- Job: close the rear top edge of a gas heater's front shell, hinge its folding top panel, and carry the gas valve and the igniter.
- Datum: x from the centre, y rearward from the shell's rear edge, z from the ground (mm).
- Shell top: underside at z = 724.3.
- Top panel: its front flange bears at y = 1. Two M5 screws come through it from behind at x = ±100, z = 711. Its lugs, outer faces at x = ±188, turn and slide on 5.5 mm pivots at y = 14, z = 695, put in from inside.
- Control housing: stands at z = 702 and reaches forward to y = -57.
- Valve: hangs below, axis at (135, -32), 8 mm spindle, fixings 16 in front of and behind the axis.
- Igniter: M14 neck at (72, -32). Its spark current returns through this part to the valve.
- Load: 80 N down on the valve's axis while the knob is fitted.
- 100,000 a year.

A single bent rail keeps pivots, screws and controls in register. It is 1.2 mm DC01 steel from a progressive die, spot welded under the shell's top by three forward flanges.

Between x = 50 and 163 the web bends forward lower down instead, into a shelf at z = 702 that reaches y = -57 under the whole housing. With 80 N at 32 mm from the web, the 113 × 1.2 mm bend sees about 94 MPa. The shelf has holes of 14.4 mm for the igniter, 10 mm for the spindle and two of 4.5 mm for the valve's screws. Paint is masked off under valve and igniter, because the spark returns through the metal.

The rail's ends turn back into lugs, 0.3 mm outside the top panel's. Sheet of 1.2 mm is too thin for an M4 thread, so each lug has a drawn collar that gives 2.5 mm of thread for the pivot's shoulder screw. Two 7 mm holes locate M5 weld nuts.

CAD program (FreeCAD, mm):

```python
"""Top rail."""

import math

import FreeCAD as App
import Part
from FreeCAD import Vector

HALF = 210
TOP = 725
SEAM = 1
T_SHELL = 0.7
T_FRAME = 1.2
KNEE = 1 + T_FRAME / 2
TOP_PIVOT = (14, 695)
PLAY = 0.3
TOP_LUG_X = 188
TAPPED_COLLAR = 1.3
WING_SCREWS = [(-100, 711), (100, 711)]
CLEAR = 4.5
AXIS_Y = -32
KNOB_X = 135
IGNITER_X = 72
SHELF, MOUNT_Y = 702, 16


def rounded_block(width, y0, y1, z, height, radius):
    """A block centred on x = 0, its upright edges at y0 rounded."""
    block = Part.makeBox(width, y1 - y0, height, Vector(-width / 2, y0, z))
    edges = [
        e
        for e in block.Edges
        if abs(e.CenterOfMass.y - y0) < 1e-6 and abs(e.CenterOfMass.z - z - height / 2) < 1e-6
    ]
    return block.makeFillet(radius, edges)


def top_lugs(x, t, y, z0, z1):
    """A web at y whose ends turn back at x into the lugs of the top's pivots."""
    py, pz = TOP_PIVOT
    height = z1 - pz + 6
    outer = rounded_block(2 * x + t, y - t / 2, py + 7, pz - 6, height, 2 * t)
    inner = rounded_block(2 * x - t, y + t / 2, py + 7, pz - 6, height, t)
    points = [(-1, z1), (-1, z0), (3, z0), (3, pz - 4), (5, pz - 6), (py + 2, pz - 6), (py + 6, pz - 2), (py + 6, pz + 6), (7, z1)]
    outline = Part.makePolygon([Vector(-HALF, a, b) for a, b in points + points[:1]])
    profile = Part.Face(outline).extrude(Vector(2 * HALF, 0, 0))
    return outer.cut(inner).common(profile)


def flange(x0, x1, y, z, z_web, reach):
    """A sheet from the web at y, bent toward the front at z, between x0 and x1."""
    h = T_FRAME / 2
    s = 1 if z > z_web else -1

    def line(a, b):
        return Part.LineSegment(Vector(x0, *a), Vector(x0, *b)).toShape()

    def bend(a, b, radius):
        d = radius * math.sqrt(0.5)
        middle = Vector(x0, y - KNEE + d, z - s * (KNEE - d))
        return Part.Arc(Vector(x0, *a), middle, Vector(x0, *b)).toShape()

    p = [
        (y + h, z_web),
        (y + h, z - s * KNEE),
        (y - KNEE, z + s * h),
        (-reach, z + s * h),
        (-reach, z - s * h),
        (y - KNEE, z - s * h),
        (y - h, z - s * KNEE),
        (y - h, z_web),
    ]
    outline = Part.Wire([
        line(p[0], p[1]),
        bend(p[1], p[2], KNEE + h),
        line(p[2], p[3]),
        line(p[3], p[4]),
        line(p[4], p[5]),
        bend(p[5], p[6], KNEE - h),
        line(p[6], p[7]),
        line(p[7], p[0]),
    ])
    return Part.Face(outline).extrude(Vector(x1 - x0, 0, 0))


y, x, top, shelf = SEAM - T_FRAME / 2, TOP_LUG_X + PLAY + T_FRAME / 2, TOP - T_SHELL - T_FRAME / 2, SHELF - T_FRAME / 2
left, right = IGNITER_X - 22, KNOB_X + 28

rail = top_lugs(x, T_FRAME, y, shelf + KNEE, top - KNEE)

# M4 collars for the pivot screws
parts = [
    Part.makeCylinder((4 + T_FRAME) / 2, TAPPED_COLLAR, Vector(side * (x + T_FRAME / 2), *TOP_PIVOT), Vector(side, 0, 0))
    for side in (-1, 1)
]

for x0, x1, z, reach in ((4 - x, -20, top, 15), (0, left, top, 15), (right, x - 4, top, 15), (left, right, shelf, 57)):
    parts.append(flange(x0, x1, y, z, (top + shelf) / 2, reach))

rail = rail.multiFuse(parts).removeSplitter()
rail = rail.cut(Part.makeCylinder(2, 2 * HALF, Vector(-HALF, *TOP_PIVOT), Vector(1, 0, 0)))

for at, d in (((IGNITER_X, AXIS_Y), 14.4), ((KNOB_X, AXIS_Y), 10), ((KNOB_X, AXIS_Y - MOUNT_Y), CLEAR), ((KNOB_X, AXIS_Y + MOUNT_Y), CLEAR)):
    rail = rail.cut(Part.makeCylinder(d / 2, T_FRAME, Vector(*at, SHELF - T_FRAME)))

# for DIN 929 weld nuts
for sx, sz in WING_SCREWS:
    rail = rail.cut(Part.makeCylinder(3.5, T_FRAME, Vector(sx, SEAM, sz), Vector(0, -1, 0)))

result = rail
Part.show(result)
```
